Four of these rods stop a lifting tray from turning against the hydraulic barrel below it, in a wheel module of a heavy transporter. Each is held in a blind socket in the tray's underside, 40 mm in bore and 46 deep, with access for one screw from above through the socket's roof. It slides in a bronze bush in the barrel, about 40.1 mm in bore and 44 long. The gap between the tray's underside and the top of the bush goes from 20 mm lowered to 120 mm raised; below the bush's top there is 229 mm of free depth. When the steering runs against its stop, 8.7 kN m is shared by the four rods, which stand 118 mm from the axis. The product needs 192 a year and works indoors, near the floor's dust.

Each rod carries 8.7 / (4 x 0.118) = 18.4 kN sideways. The worst case is full lift, with 142 mm from the tray to the middle of the bush: 2.6 kN m, or about 417 MPa in a 40 mm rod. Mild steel would bend, so it is turned from quenched and tempered 42CrMo4, which yields at about 650 MPa.

The length of 220 mm is the socket's 46, the gap of 120, the bush's 44 and 10 to spare, so the bush is always full. Lowered, the tail still ends well inside the free depth.

One M12 thread in the upper end, 26 deep, holds the rod. Its drilled hole ends inside the socket, so the most bent section is solid. A chamfer of 2 mm leads the lower end into the bush. The surface is induction hardened, ground to 39.95 mm and hard chromed against wear and rust.

The model, in build123d:

```python
"""Guide rod."""

import math
from build123d import *

PITCH = {4: 0.7, 5: 0.8, 6: 1, 8: 1.25, 10: 1.5, 12: 1.75, 16: 2, 20: 2.5, 24: 3, 30: 3.5}  # ISO 261 coarse threads
TAP_DRILL = {4: 3.3, 5: 4.2, 6: 5, 8: 6.8, 10: 8.5, 12: 10.2, 16: 14, 20: 17.5, 24: 21, 30: 26.5}
GUIDE_D = 40
GUIDE_L = 220
GUIDE_TAP = 26


def tapped(size, depth=None):
    Hole(size / 2, depth)
    if depth:
        Hole(TAP_DRILL[size] / 2, depth + math.ceil(3 * PITCH[size]))


def contour(steps):
    """The (radius, z) corners of a turned face from rows of (diameter, z); a third number chamfers that corner."""
    points = [Vector(d / 2, z) for d, z, *_ in steps]
    out = []
    for k, point in enumerate(points):
        if len(steps[k]) == 2:
            out.append(point)
        else:
            out += [point + (other - point).normalized() * steps[k][2] for other in (points[k - 1], points[(k + 1) % len(points)])]
    return [(p.X, p.Y) for p in out]


def half_section(outside, inside=None):
    """The face that is revolved about z: both lists run from low z to high z."""
    inside = inside or [(0, outside[0][1]), (0, outside[-1][1])]
    return Plane.XZ * Face(Wire.make_polygon(contour(outside + inside[::-1])))


GUIDE_OUT = [(GUIDE_D - 0.05, 0, 2), (GUIDE_D - 0.05, GUIDE_L, 1)]

with BuildPart() as rod:
    revolve(half_section(GUIDE_OUT), Axis.Z)
    with Locations((0, 0, GUIDE_L)):
        tapped(12, GUIDE_TAP)

result = rod.part
```
